The dust bin's lid holds the filter and leads clean air out. Datum: robot's centre on the floor, y rearward.

The bin's rim is at z 52.2. It runs from y 62.3, half-width 78.2 growing 0.17 mm per mm, to a rear radius of 149.7, round a latch block behind y 127.5 (half-width 21 there). At y 112.8 its sides step out by 6 mm, and wings 2.3 mm thick carry the rear skin on to 46.3° either side of the tail. Knuckles, 3.2 mm wide, hold 2 × 10 mm pins at x ±65.5, y 63.1, z 56.3. Barbs, 4.6 mm wide, have tips at x ±87.5, y 104.5 and undersides at z 43.5.

Centred on y 90 sit an 84 × 40 mm mesh frame with sponge and an 80 × 36 mm filter, 14.3 mm high together. Above comes a hooked cover with its flange at z 67.2. Air leaves forward through a port 76 mm wide, z 57.5 to 65.5. The bay's roof is at z 70; ribs under it, at x ±52, reach down to z 67.4 and keep the bin on its rails.

Owners open it weekly, without tools, and want to see the dirt. The rim seal is 2.2 mm foam. 60,000 a year.

Seeing the dirt and snapping weekly both point to polycarbonate, injection-moulded and smoked.

The lid's underside lies at z 53.8, 1.6 mm over the rim, which squeezes the 2.2 mm seal by about a quarter. A well, 85 × 41 mm, hangs down and holds the filter stack at z 44, on a ledge round a 79 × 35 mm opening. A channel 76 mm wide leads forward from it to the port.

Lugs on both sides of each knuckle have 2.25 mm bores, so the lid turns freely on the pins. The inner bores are blind and stop them.

Two tabs, 10 mm wide, reach down to z 40.5. Windows in them snap over the barbs and keep the seal squeezed. They bend by about 0.7 mm, which strains the narrow section beside the window by just under 2 %. Polycarbonate stands that repeatedly. At the tabs' roots the strain is about 1.1 %. Sharp inside corners on the stretched side would roughly double it, to about 2.2 %, and cracks could start there. These corners are therefore rounded by 0.5 mm, which lowers the factor to about 1.4 and the peak to about 1.5 %.

Trenches beside the well take the cover's hooks. They lie 4.5 mm off its middle, so the cover fits one way only.

CAD program (CadQuery, mm):

```python
"""Bin lid."""

import math
import cadquery as cq

WALL, THIN_WALL = 2.0, 1.6
BLEND, THIN_BLEND = WALL / 2, THIN_WALL / 2  # inside corners
CORNER_R = 1.6
DRAFT = 0.6
LEAD_IN = 0.3
ROOF_Z = 70.0
PIN_D = 2.0
OUTLET_PORT = (38.0, 57.5, 65.5)
BIN_Y, BIN_HALF, BIN_SLOPE, BIN_CORNER_Y, BIN_R = 62.3, 78.2, 0.17, 112.8, 149.7
WING_R = 147.4
WING_ANGLE = 46.3
LID_Z = 53.8
LID_TOP_Z = 67.2
NOTCH, HINGE_X = (58.5, 77.0), 65.5
HINGE_AT = (63.1, 56.3)
HINGE_PIN = 10.0
LID_LUG_W = 4.0
LID_LUG_PITCH = 7.8
HINGE_PIN_X, HINGE_BORE = HINGE_X - HINGE_PIN / 2, PIN_D + 0.25
TAB_X, TAB_Y, TAB, TAB_END_Z = 86.8, 104.5, (10.0, 1.6), 40.5  # the lid's catches
TAB_ROOT_R = 0.5  # inside corners at their roots, which bending stretches
BARB_Z = 43.5
BARB_W = 4.6
TRENCH_Y, TRENCH_W, TRENCH_Z = 85.5, 11.0, 56.2  # the filter cover's hooks lie off its middle, so that it fits one way only
CLIP_X = 45.2
CLIP_Z = 59.2
LATCH_HALF = 21.0
LATCH_Y = 127.5
LATCH_SLOPE = 0.21
FILTER, FILTER_Y, FILTER_SEAT_Z = (84.0, 40.0), 90.0, 44.0
ARC = "arc"
SIDES = (1, -1)


def outline(*corners):
    """A closed outline. (x, y, r) rounds a corner; (x, y, ARC) lies on an arc between its neighbours."""
    edges = []
    for a, b, c in zip(corners, corners[1:] + corners[:1], corners[2:] + corners[:2]):
        if ARC in b:
            edges.append(cq.Edge.makeThreePointArc(cq.Vector(*a[:2]), cq.Vector(*b[:2]), cq.Vector(*c[:2])))
        elif ARC not in a:
            edges.append(cq.Edge.makeLine(cq.Vector(*a[:2]), cq.Vector(*b[:2])))
    face = cq.Face.makeFromWires(cq.Wire.assembleEdges(edges))
    for x, y, r in (c for c in corners if len(c) == 3 and ARC not in c and c[2]):
        corner = min(face.Vertices(), key=lambda v: math.hypot(v.X - x, v.Y - y))
        face = face.fillet2D(r, [corner])
    return face


def mirrored(points):
    """The same points left of the middle, in reverse order."""
    return [(-p[0], *p[1:]) for p in reversed(points)]


def rect(x0, x1, y0, y1, r=0):
    return outline((x0, y0, r), (x1, y0, r), (x1, y1, r), (x0, y1, r))


def plate(w, h, r=0, at=(0, 0)):
    return rect(at[0] - w / 2, at[0] + w / 2, at[1] - h / 2, at[1] + h / 2, r)


def disc(d):
    return cq.Face.makeFromWires(cq.Wire.makeCircle(d / 2, cq.Vector(0, 0, 0), cq.Vector(0, 0, 1)))


def polar(r, degrees):
    return (r * math.cos(math.radians(degrees)), r * math.sin(math.radians(degrees)))


def rounded(face, r):
    """The outline with its outer corners rounded."""
    return cq.Face.makeFromWires(face.outerWire().offset2D(-r)[0].offset2D(r)[0])


def drafted(face, z0, z1, taper=DRAFT):
    """The outline at z0 drawn out to z1, its sides leaning in by taper degrees."""
    solid = cq.Solid.extrudeLinear(face.translate(cq.Vector(0, 0, z0)), cq.Vector(0, 0, z1 - z0), taper)
    return cq.Workplane(obj=solid)


def sector(r0, half, z0, z1, taper=DRAFT):
    """All that lies beyond r0, up to half degrees from the middle."""
    wedge = drafted(outline((0, 0), polar(230, 90 - half), polar(230, 90 + half)), z0, z1, taper)
    return wedge.cut(drafted(disc(2 * r0), z0, z1, -taper))


def bin_side(y, inset=0.0):
    return BIN_HALF - inset + (y - BIN_Y) * BIN_SLOPE


def bin_heel(inset):
    """Two points on the short slope behind the bin's side: one within the bin, and its outer end."""
    y = BIN_CORNER_Y + 0.8 * inset
    x, run = bin_side(y, inset), 6 - 2.1 * inset
    return (x - 2.16, y - 0.9), (x + run, y + run * 10 / 24)


def latch_plan(grow):
    r = max(1.5 + grow, 1.4)
    edge = [(LATCH_HALF + grow, LATCH_Y - grow, r), (LATCH_HALF + grow + (160 - LATCH_Y + grow) * LATCH_SLOPE, 160, r)]
    return outline(*edge, *mirrored(edge))


def filter_plan(grow):
    return plate(FILTER[0] + 2 * grow, FILTER[1] + 2 * grow, 3 + grow if grow > -2.5 else 0.5, (0, FILTER_Y))


def lid_body():
    side = [(bin_side(BIN_Y), BIN_Y), (bin_side(160), 160)]
    foot, heel = bin_heel(0)
    back = [foot, heel, (heel[0], 160)]
    notch = drafted(rect(NOTCH[0], 100, 55, NOTCH[1], 1), LID_Z, LID_TOP_Z, -DRAFT)  # the front corners, where the lid is hinged
    return (
        drafted(outline(*side, *mirrored(side)), LID_Z, LID_TOP_Z)
        .union(drafted(outline(*back, *mirrored(back)), LID_Z, LID_TOP_Z))
        .union(sector(WING_R, WING_ANGLE, LID_Z, LID_TOP_Z))
        .intersect(drafted(disc(2 * BIN_R), LID_Z, LID_TOP_Z))
        .cut(notch)
        .cut(notch.mirror("YZ"))
        .cut(drafted(latch_plan(0), LID_Z, LID_TOP_Z, -DRAFT))
    )


def front_room():
    """Between the filter's well and the right hinge."""
    x0, x1, y0, y1 = OUTLET_PORT[0] + 2, NOTCH[0] - WALL, BIN_Y + WALL, TRENCH_Y - TRENCH_W / 2 - 2.1
    hinge_r, well_r = 1 + WALL, 3 + 2.3
    hinge_x, hinge_y = x1 + hinge_r, NOTCH[1] + WALL - hinge_r
    well_x, well_y = FILTER[0] / 2 + 2.3 - well_r, FILTER_Y - FILTER[1] / 2 - 2.3 + well_r
    a = math.degrees(math.asin((y1 - hinge_y) / hinge_r))
    b = math.degrees(math.acos((x0 - well_x) / well_r))

    def by_hinge(angle):
        x, y = polar(hinge_r, angle)
        return (hinge_x - x, hinge_y + y)

    def by_well(angle):
        x, y = polar(well_r, angle)
        return (well_x + x, well_y - y)

    plan = outline(
        (x0, y0), (x1, y0), (x1, hinge_y), (*by_hinge(a / 2), ARC), by_hinge(a),
        (well_x + well_r, y1), (well_x + well_r, well_y), (*by_well(b / 2), ARC), by_well(b),
    )
    return drafted(rounded(plan, CORNER_R), LID_Z, LID_TOP_Z - 1.8).faces(">Z").edges().fillet(BLEND)


def back_room():
    """Beside and behind the filter's well."""
    well_x, well_y, y0 = FILTER[0] / 2 + 2.3, FILTER_Y + FILTER[1] / 2 + 2.3, TRENCH_Y + TRENCH_W / 2 + 2.1
    legs = [(well_x, well_y, 5.3), (well_x, y0, CORNER_R), (bin_side(y0, WALL), y0, CORNER_R), (bin_side(118, WALL), 118)]

    r = BIN_R - WALL
    foot, heel = bin_heel(WALL)
    latch_x, latch_y = LATCH_HALF + 1.8, LATCH_Y - 1.8
    k, s = latch_x - LATCH_SLOPE * latch_y, 1 + LATCH_SLOPE**2
    y = (math.sqrt(s * r**2 - k**2) - LATCH_SLOPE * k) / s  # where the latch's side meets the bin's back
    back = [
        foot, heel, (heel[0], math.sqrt(r**2 - heel[0] ** 2)), (*polar(r, 65), ARC),
        (k + LATCH_SLOPE * y, y), (latch_x, latch_y, 1.5 + 1.8),
    ]
    return (
        drafted(outline(*legs, *mirrored(legs)), LID_Z, LID_TOP_Z - 1.8)
        .union(drafted(rounded(outline(*back, *mirrored(back)), CORNER_R), LID_Z, LID_TOP_Z - 1.8))
        .faces(">Z").edges().fillet(BLEND)
    )


def trench(reach=95.0):
    """Over the right side of the lid: room for the filter cover's hook, which snaps under a ledge, and for the finger that lifts the cover."""
    height = LID_TOP_Z + 1 - TRENCH_Z
    ledge = (
        cq.Workplane("XZ", origin=(0, TRENCH_Y + (TRENCH_W + 1) / 2, 0))
        .polyline([(CLIP_X - 1, CLIP_Z - 1), (CLIP_X, CLIP_Z), (CLIP_X, LID_TOP_Z - 0.5), (CLIP_X - 0.5, LID_TOP_Z), (CLIP_X - 1, LID_TOP_Z)])
        .close()
        .extrude(TRENCH_W + 1)
    )
    return (
        cq.Workplane("YZ", origin=(CLIP_X - 0.8, TRENCH_Y, TRENCH_Z + height / 2))
        .placeSketch(cq.Sketch().rect(TRENCH_W, height).vertices().fillet(THIN_BLEND))
        .extrude(reach - (CLIP_X - 0.8), taper=-DRAFT)
        .cut(ledge)
    )


def lid_lugs():
    """One on each side of each knuckle."""
    hinge_y, hinge_z = HINGE_AT
    y0, y1 = hinge_y - 4, NOTCH[1] + 2
    plates = (
        cq.Workplane(origin=(0, (y0 + y1) / 2, LID_Z))
        .pushPoints([(side * HINGE_X + end * LID_LUG_PITCH / 2, 0) for side in SIDES for end in SIDES])
        .rect(LID_LUG_W, y1 - y0)
        .extrude(LID_TOP_Z - LID_Z, taper=DRAFT)
    )
    return (
        cq.Workplane("YZ", origin=(-BIN_HALF, 0, 0))
        .moveTo(hinge_y, LID_Z)
        .threePointArc((hinge_y - 2.4, hinge_z), (hinge_y, hinge_z + 2.5))
        .lineTo(NOTCH[1] + 1, hinge_z + 2.5)
        .lineTo(NOTCH[1] + 1, LID_Z)
        .close()
        .extrude(2 * BIN_HALF)
        .intersect(plates)
    )


def hinge_bore():
    """The right one, with a chamfer at its mouth."""
    x0, mouth = HINGE_PIN_X - 0.1, HINGE_X + (LID_LUG_PITCH + LID_LUG_W) / 2
    r, depth = HINGE_BORE / 2 + LEAD_IN + 0.1, LEAD_IN + 0.2
    lead_in = cq.Solid.makeCone(r, r - depth, depth, cq.Vector(mouth + 0.1, *HINGE_AT), cq.Vector(-1, 0, 0))
    return cq.Workplane("YZ", origin=(x0, *HINGE_AT)).circle(HINGE_BORE / 2).extrude(BIN_HALF - x0).union(cq.Workplane(obj=lead_in))


def tab():
    """The right one of two springy tabs, which snap over the bin's barbs, and keep the seal squeezed."""
    y0, y1 = TAB_Y - TAB[0] / 2, TAB_Y + TAB[0] / 2
    tip = (
        cq.Workplane("XZ", origin=(0, y1, 0))
        .polyline([(TAB_X - 0.1, TAB_END_Z + 1.2), (TAB_X + 0.6, TAB_END_Z), (TAB_X - 0.1, TAB_END_Z)])
        .close()
        .extrude(TAB[0])
    )
    window_top = LID_Z - 3.5
    window = (
        cq.Workplane("YZ", origin=(80, TAB_Y, (BARB_Z + window_top) / 2))
        .placeSketch(cq.Sketch().rect(BARB_W + 0.8, window_top - BARB_Z).vertices().fillet(0.3))
        .extrude(20)
    )
    root, sag = TAB_X - 0.09, TAB_ROOT_R * (1 - math.sqrt(0.5))  # blends at the tabs' roots, which end just inside their leaning faces
    root_blend = (
        cq.Workplane("XZ", origin=(0, y1 - 0.01, 0))
        .moveTo(root - TAB_ROOT_R, LID_Z)
        .threePointArc((root - sag, LID_Z - sag), (root, LID_Z - TAB_ROOT_R))
        .lineTo(root + 0.5, LID_Z - TAB_ROOT_R)
        .lineTo(root + 0.5, LID_Z)
        .close()
        .extrude(TAB[0] - 0.02)
    )
    return (
        drafted(rect(bin_side(TAB_Y, 1), TAB_X + TAB[1], y0, y1), LID_Z, LID_Z + 1.8)
        .union(drafted(rect(TAB_X - 0.1, TAB_X + TAB[1], y0, y1), LID_Z, TAB_END_Z))
        .cut(tip)
        .cut(window)
        .union(root_blend)
    )


def make_bin_lid():
    half, sill = OUTLET_PORT[0], OUTLET_PORT[1] - 0.5
    lip_z = ROOF_Z - 0.6
    lip = (
        sector(WING_R + 0.2, WING_ANGLE - 0.1, LID_TOP_Z, lip_z, 0)
        .intersect(drafted(disc(2 * (BIN_R - 0.2)), LID_TOP_Z, lip_z, 0))
        .cut(drafted(latch_plan(0.2), LID_TOP_Z, lip_z, 0))
    )
    corner_x = bin_side(BIN_CORNER_Y)
    lid = lid_body().union(lip.intersect(drafted(rect(-corner_x, corner_x, 0, 165), LID_TOP_Z, lip_z, 0)))
    lid = (
        lid.edges()
        .filter(lambda e: e.geomType() == "CIRCLE" and abs(e.radius() - WING_R - 0.2) < 0.01 and abs(e.Center().z - LID_TOP_Z) < 0.01)
        .fillet(THIN_BLEND)
    )
    lid = lid.union(lip).union(drafted(filter_plan(2.3), LID_Z, FILTER_SEAT_Z - 1.8))

    # beside the filter's well
    front = front_room()
    lid = lid.cut(front).cut(front.mirror("YZ")).cut(back_room())

    # under its outlet
    outlet_room = drafted(rect(-half - 4, half + 4, BIN_Y + WALL, FILTER_Y - FILTER[1] / 2 - 2.3), LID_Z, sill - 1.8)
    lid = lid.cut(outlet_room.faces(">Z").edges("|X").fillet(THIN_BLEND))

    lid = lid.cut(drafted(filter_plan(0.5), LID_TOP_Z, FILTER_SEAT_Z).faces("<Z").edges().fillet(THIN_BLEND))
    hook_room = trench()
    lid = lid.cut(hook_room).cut(hook_room.mirror("YZ"))
    lid = lid.cut(drafted(filter_plan(-2.5), FILTER_SEAT_Z - 2, FILTER_SEAT_Z, 0))
    lid = lid.cut(drafted(rect(-half, half, BIN_Y - 2, FILTER_Y), LID_TOP_Z, sill))
    lid = lid.cut(
        cq.Workplane("YZ", origin=(0.3 - half, 0, 0))
        .polyline([(BIN_Y - 1, sill - 2.6), (BIN_Y + 1.6, sill), (BIN_Y - 1, sill)])
        .close()
        .extrude(2 * (half - 0.3))
    )  # it leaves a narrow lip for the gasket

    # the inner lug's bore is blind, and stops the pin
    bore = hinge_bore()
    lid = lid.union(lid_lugs()).cut(bore).cut(bore.mirror("YZ"))

    catch = tab()
    return lid.union(catch).union(catch.mirror("YZ"))


result = make_bin_lid()
```
